A spraying drone carries its battery upright in an open bay. This part holds the battery from below.

1. The battery is 156 mm wide, 72 mm deep and 205 mm high below its lid, weighs 4.15 kg and has a 3 mm chamfer round its foot. Datum: the centre of its foot.
2. The part hangs from two bay walls. Their undersides are 85 mm above the datum. At 99 mm up, the walls stand 84.2 mm to each side, and they close in by 1° going upward. From 115 mm up, a rail on each wall, 5 mm ahead of the datum, runs in a groove of the battery.
3. Each wall has two M4 threads behind clearance holes, 99 mm up, at 21 mm ahead of the datum and 15 mm behind it.
4. The battery is lowered from above. Its foot must be centred before its plug engages, 11 mm above its seat.
5. Load: 180 N downward. Rain must not collect.
6. Quantity: 600 a year.

At this quantity a bent sheet needs no tool of its own, so I laser-cut 1.5 mm 5052, bend it and anodise it. It forms a cradle: a floor, two tall legs to the walls and two low lips fore and aft.

The legs are 58 mm wide and end 6 mm below the rails. They close in from the walls to within about 0.4 mm of the battery just above its chamfer. The lips are 100 mm wide, reach 16.5 mm above the floor and flare by 5°. Together they guide the foot home as it comes down.

The inside bend radius of 2 mm fits under the battery's 3 mm chamfer, so the battery rests on the flat floor. Six 34 × 9 mm slots drain the floor and save weight.

Each leg carries 90 N. Across the screw holes, about 73 mm² remains, so the tension is about 1.2 MPa. The floor works harder. It is weakest 53 mm out, across the outermost slots, where about 25 mm of width is left. If the battery presses evenly, the 180 N bend it there with about 2,040 N mm, of which the stiff corners and the legs take back about 780. The rest makes about 135 MPa, and 5052-H32 yields at about 190 MPa, so the floor holds. Button-head screws leave about 2.5 mm to the battery.

The model, in build123d:

```python
"""Battery shelf.

The origin is on the floor's underside, midway between the legs' edges: 1.5 mm below the datum and 3 mm ahead of it. Y points aft and Z up.
The places among the constants count from a point 85 mm above the datum and 98 mm ahead of it.
"""

from collections import namedtuple
from functools import cache
from math import radians, tan
from build123d import *

Bore = namedtuple("Bore", "at along d depth kind", defaults=["drill"])
Z = Vector(0, 0, 1)
SIDES = (1, -1)
CUT = Mode.SUBTRACT
DRAFT = 1
SHEET = 1.5
M4_CLEAR = 4.5
BEAM_X = 100.5
SOCKET_W = 34
WING_TOP = 69
CHEEK_IN = 82.5
CHEEK_OUT = 118.5
REAR_TOP = 113
SLOT = (34, 9)
SHELF_Z, SHELF_TOP, SHELF_Y, SHELF_W, SHELF_PITCH, SHELF_SCREW_Z, BEND_R = -85, 24, 95, 58, 36, 14, 2
BATTERY = (156, 72, 205)
BATTERY_Y = 98
LIP_W, LIP_H, LIP_FLARE = 100, 18, 5


def slope(angle):
    return tan(radians(angle))


def facing(at, out, x_dir=None):
    """A place whose Z points along out."""
    return Plane(origin=at, z_dir=out, x_dir=x_dir).location


def spot(place, *point):
    return (place * Pos(*point)).position


def way(place, direction=Z):
    return spot(place, direction) - place.position


def level(z):
    return Plane.XY.offset(z)


def anticlockwise(points):
    area = sum(a[0] * b[1] - a[1] * b[0] for a, b in zip(points, [*points[1:], points[0]]))
    return list(points) if area > 0 else list(points)[::-1]


def inset(points, by):
    """The polygon with every side moved inward."""
    ring = [Vector(p) for p in anticlockwise(points)]
    normals = [Z.cross(b - a).normalized() for a, b in zip(ring, ring[1:] + ring[:1])]
    moved = [p + (m + n) * (by / (1 + m.dot(n))) for p, m, n in zip(ring, normals[-1:] + normals, normals)]
    return [(p.X, p.Y) for p in moved]


def outline(points, plane=Plane.XY, r=0):
    with BuildSketch(plane) as sketch:
        Polygon(*anticlockwise(points), align=None)
        if r:
            fillet(sketch.vertices(), r)
    return sketch.sketch


def peg(at, along, d, length, taper=0):
    plane = Plane(origin=at, z_dir=along)
    return Solid.make_cone(d / 2, d / 2 - length * slope(taper), length, plane) if taper else Solid.make_cylinder(d / 2, length, plane)


def drill(bores):
    """Cuts holes; a blind one ends in the drill's point."""
    points = [Solid.make_cone(b.d / 2, 0, 0.3 * b.d, Plane(Vector(b.at) + b.along * b.depth, z_dir=b.along)) for b in bores if b.kind == "blind"]
    for cutters in filter(None, ([peg(*bore[:4]) for bore in bores], points)):
        add(cutters, mode=CUT)


def under(places, d, depth, start=0, kind="drill"):
    """The holes under screw heads."""
    return [Bore(spot(p, 0, 0, -start), -way(p), d, depth, kind) for p in places]


def socket_face(side, y, z, out=1):
    """A place on the outer or inner face of a bay wall, with Y up the face."""
    half, top = (SOCKET_W / 2, WING_TOP) if y < 0 else ((CHEEK_OUT - CHEEK_IN) / 2, REAR_TOP)
    x = BEAM_X + out * (half - (top - z) * slope(DRAFT))
    return facing((side * x, y, z), (side * out, 0, -slope(DRAFT)), (0, side * out, 0))


SHELF_SEATS = [socket_face(s, SHELF_Y + k * SHELF_PITCH / 2, SHELF_SCREW_Z, -1) for s in SIDES for k in SIDES]


def shelf_half(z):
    return socket_face(1, SHELF_Y, z, -1).position.X


def shelf_slots():
    with BuildSketch() as sketch:
        with GridLocations(22, 0, 6, 1):
            SlotOverall(*SLOT, rotation=90)
    return sketch.sketch


SHELF = Pos(0, SHELF_Y, SHELF_Z - SHEET)
SHELF_LEG = [(BATTERY[0] / 2 + SHEET + 0.1, 0), *((shelf_half(z), z - SHELF.position.Z) for z in (-4, SHELF_TOP))]
SHELF_LIPS = [[(BATTERY_Y - SHELF_Y + s * (BATTERY[1] / 2 + SHEET + z * slope(LIP_FLARE)), z) for z in (0, LIP_H)] for s in SIDES]


def trough(right, left, plane, width):
    """A strip bent to a U, from the outside lines of its two sides."""
    ends = [Vector(b) + (Vector(b) - Vector(a)).normalized() * 20 for *_, a, b in (right, left)]
    section = [*right, *((p.X, p.Y) for p in ends), *left[::-1]]
    with BuildPart() as part:
        extrude(outline(section, plane, BEND_R + SHEET), width / 2, both=True)
        extrude(outline(inset(section, SHEET), plane, BEND_R), width / 2, both=True, mode=CUT)
        split(bisect_by=level(right[-1][1]), keep=Keep.BOTTOM)
    return part.part


@cache
def make_battery_shelf():
    with BuildPart() as part:
        add(trough(SHELF_LEG, [(-x, z) for x, z in SHELF_LEG], Plane.XZ, SHELF_W))
        add(trough(*SHELF_LIPS, Plane.YZ, LIP_W))
        extrude(shelf_slots(), SHEET, mode=CUT)
        drill(under([SHELF.inverse() * p for p in SHELF_SEATS], M4_CLEAR, 4, -3))
    return part.part


result = make_battery_shelf()
```
